All floor cables of a robot plug into this plate, which also shuts a sealed terminal housing to IP67. Datum is the middle of the connector box, x across and z up, in mm.

The housing's rim is 276 × 142, corners 16, wall 10, centred at x −22. It has M4 threads at z ±66 for x −144, −83, −22, 39 and 100, and at z 0 for x −155 and 111, under a 1 mm gasket. Two power sockets need openings 35 wide: 112 high at (10, 0) and 65 high at (−122, 14). Their M4 screws sit ±16 across, and ±65 and ±41.5 up. M20 × 1.5 fittings go at (82, −26) and (82, 24) for signals, and outside the housing at (−196, −54) for air and (−212, 9) for oil. The box leaves x ±250 and z ±80. Plugs are pushed and levered by hand. 400 a year.

One flat plate can be both the lid of the housing and the panel for six connectors. I laser-cut it from 4 mm S235, then drill, tap and paint it.

The thickness serves the threads. Four millimetres give an M4 more than five turns and an M20 × 1.5 more than two and a half, so the sockets need no nuts inside a closed housing. The smaller power socket's four M4 threads open into the sealed room, so its screws go in with thread locker, which also keeps water out of the threads. The thickness also keeps the plate stiff between the twelve rim screws, which are 61 to 67 mm apart, so that the gasket stays pressed.

The outline follows the housing's rim on three sides, with the same 16 mm corners. On the fourth it runs 70 mm further, to 346 mm in all. Air and oil pass there, beside the sealed room, so a leaking hose can't wet the terminals.

CAD program (build123d, mm):

```python
"""Connector plate, drawn lying flat: x is the brief's x, y is the brief's z, and z runs from the gasket's face at 0 to the plugs' side at 4."""

import math
from typing import NamedTuple
from build123d import *

LEAD_IN = 1
SLOT_TRAVEL = 1  # a dowel's slot is so much longer than wide
PITCH = {3: 0.5, 4: 0.7, 5: 0.8, 6: 1, 8: 1.25, 10: 1.5, 12: 1.75, 16: 2, 20: 2.5, 24: 3}
CLEAR = {3: 3.4, 4: 4.5, 5: 5.5, 6: 6.6, 8: 9, 10: 11, 12: 13.5, 16: 17.5, 20: 22, 24: 26}
HEAD = {3: 5.5, 4: 7, 5: 8.5, 6: 10, 8: 13, 10: 16, 12: 18, 16: 24, 20: 30}  # ISO 4762


def polar(r, angle, centre=(0, 0)):
    return centre[0] + r * math.cos(math.radians(angle)), centre[1] + r * math.sin(math.radians(angle))


def spots(place, points):
    return [place * Pos(u, v) for u, v in points]


def corners(u, v):
    return [(u, v), (-u, v), (-u, -v), (u, -v)]


class Holes(NamedTuple):
    """Like holes. Each place is a mouth, with its z out of the metal."""

    places: list
    d: float
    depth: float
    kind: str = "drill"  # drill, tap, fit (reamed or bored, with a lead-in), slot (a fit across the x of its place only) or mill (flat floor)
    seat: tuple = ()  # counterbore: diameter, depth
    fine: float = 0  # pitch, if not coarse
    passage: float = 0  # how far a port's tap drill runs on

    @property
    def pitch(self):
        return self.fine or PITCH[self.d]

    @property
    def core(self):
        return round(self.d - self.pitch + 0.01, 1)

    @property
    def drilled(self):
        return max(self.depth + 3 * self.pitch, self.passage)


def tapped(places, m, depth, fine=0):
    return Holes(places, m, depth, "tap", (), fine)


def cleared(places, m, depth, sunk=0):
    return Holes(places, CLEAR[m], depth, "drill", (HEAD[m] + 2, sunk) if sunk else ())


def outline(points):
    """A closed outline; a third number rounds that corner."""
    path = []
    for before, here, after in zip(points[-1:] + points[:-1], points, points[1:] + points[:1]):
        corner = Vector(here[:2])
        back, ahead = (Vector(before[:2]) - corner).normalized(), (Vector(after[:2]) - corner).normalized()
        half = math.acos(max(-1, back.dot(ahead))) / 2
        if len(here) > 2 and here[2]:
            run, middle = here[2] / math.tan(half), (back + ahead).normalized() * (here[2] / math.sin(half) - here[2])
            path.append((corner + back * run, corner + middle, corner + ahead * run))
        else:
            path.append((corner,))
    edges = []
    for this, following in zip(path, path[1:] + path[:1]):
        if len(this) == 3:
            edges.append(Edge.make_three_point_arc(*this))
        edges.append(Edge.make_line(this[-1], following[0]))
    return upward(edges)


def upward(edges):
    face = Face(Wire(edges))
    return face if face.normal_at().Z > 0 else -face


def pad(width, height, radius=0):
    return outline([(u, v, radius) for u, v in corners(width / 2, height / 2)])


def pear(big, small, apart):
    """Two circles and their tangents; the small one lies toward -x."""
    angle = 90 + math.degrees(math.asin((big - small) / apart))
    a, b, c, d = polar(big, -angle), polar(big, angle), polar(small, angle, (-apart, 0)), polar(small, -angle, (-apart, 0))
    return upward([Edge.make_three_point_arc(a, (big, 0), b), Edge.make_line(b, c), Edge.make_three_point_arc(c, (-apart - small, 0), d), Edge.make_line(d, a)])


def slot(length, width):
    return Pos((length - width) / 2, 0) * pear(width / 2, width / 2, length - width)


def inset(face, by):
    return upward(face.outer_wire().offset_2d(-by).edges())


def chamfered(profile):
    """A lathe profile of (radius, z); a third number chamfers that corner."""
    points = []
    for before, here, after in zip(profile[-1:] + profile[:-1], profile, profile[1:] + profile[:1]):
        corner = Vector(here[:2])
        ends = [corner + (Vector(other[:2]) - corner).normalized() * here[2] for other in (before, after)] if len(here) > 2 else [corner]
        points += [(p.X, p.Y) for p in ends]
    return points


def spun(profile, rounded=False):
    return Solid.revolve(Plane.XZ * outline(profile if rounded else chamfered(profile)), 360, Axis.Z)


def rise(sketch, place, height, taper=0, mode=Mode.ADD):
    """Extrudes a sketch from that place; a taper narrows it on the way."""
    if taper:
        top = Pos(0, 0, height) * inset(sketch, abs(height) * math.tan(math.radians(taper)))
        loft([place * sketch, place * top], ruled=True, mode=mode)
    else:
        extrude(place * sketch, amount=height, dir=Plane(place).z_dir, mode=mode)


def hole_profile(holes):
    r, point = holes.d / 2, math.tan(math.radians(31))
    if holes.kind == "tap":
        core = holes.core / 2
        return [(0, 0), (r, 0), (r, -holes.depth), (core, -holes.depth), (core, -holes.drilled), (0, -holes.drilled - core * point)]
    if holes.kind == "fit":
        edge = LEAD_IN if holes.d > 25 else LEAD_IN / 2
        return [(0, 0), (r + edge, 0), (r, -edge), (r, -holes.depth), (0, -holes.depth)]
    mouth = [(holes.seat[0] / 2, 0), (holes.seat[0] / 2, -holes.seat[1]), (r, -holes.seat[1])] if holes.seat else [(r, 0)]
    return [(0, 0), *mouth, (r, -holes.depth), (0, -holes.depth - r * point * (holes.kind == "drill"))]


def slot_room(holes):
    mouth = Solid.extrude_taper(Pos(0, 0, -LEAD_IN / 2) * slot(holes.d + SLOT_TRAVEL, holes.d), (0, 0, LEAD_IN / 2), -45)
    return mouth + Solid.extrude(slot(holes.d + SLOT_TRAVEL, holes.d), (0, 0, -holes.depth))


def drill(*patterns):
    for holes in patterns:
        with Locations(*holes.places):
            add(slot_room(holes) if holes.kind == "slot" else spun(hole_profile(holes)), mode=Mode.SUBTRACT)


BOX_PANEL = 4
TERMINALS = (276, 142, 16, 50)  # width, height, corner, depth
TERMINAL_WALL = 10
TERMINALS_X = -22
TERMINAL_SCREW_SPOTS = [(TERMINALS_X + u, v) for side in (-1, 1) for u, v in [*((61 * k, side * (TERMINALS[1] - TERMINAL_WALL) / 2) for k in range(-2, 3)), (side * (TERMINALS[0] - TERMINAL_WALL) / 2, 0)]]
CONNECTOR_OUTLINE = Pos(TERMINALS_X - 35, 0) * pad(TERMINALS[0] + 70, *TERMINALS[1:3])  # air and oil pass beside the sealed room
POWER_SOCKET, WRIST_SOCKET = ((10, 0), 130), ((-122, 14), 83)  # housings of size 24 B and 10 B, 57 over their levers: place on the plate, and between their screws
SOCKET_HOUSING = (43, 27, 32, 35)  # width, depth, between its screws, width of its window
ROUND_SOCKETS = [(82, -26), (82, 24), (-196, -54), (-212, 9)]  # resolver bus, user signals, air, axis 1 drain
CONNECTOR_TOP = Pos(0, 0, BOX_PANEL)
CONNECTOR_TAPS = [tapped([CONNECTOR_TOP * Pos(*spot) * Pos(u, v) for spot, length in (POWER_SOCKET, WRIST_SOCKET) for u, v in corners(SOCKET_HOUSING[2] / 2, length / 2)], 4, BOX_PANEL + 2),
                  tapped(spots(CONNECTOR_TOP, ROUND_SOCKETS), 20, BOX_PANEL + 3, 1.5)]


def socket_window(socket, by=0):
    return pad(SOCKET_HOUSING[3] + by, socket[1] - 18 + by, 3)


with BuildPart() as plate:
    rise(CONNECTOR_OUTLINE, Location(), BOX_PANEL)
    for socket in (POWER_SOCKET, WRIST_SOCKET):
        rise(socket_window(socket), Pos(*socket[0]), BOX_PANEL, mode=Mode.SUBTRACT)
    drill(cleared(spots(CONNECTOR_TOP, TERMINAL_SCREW_SPOTS), 4, BOX_PANEL), *CONNECTOR_TAPS)

result = plate.part
```
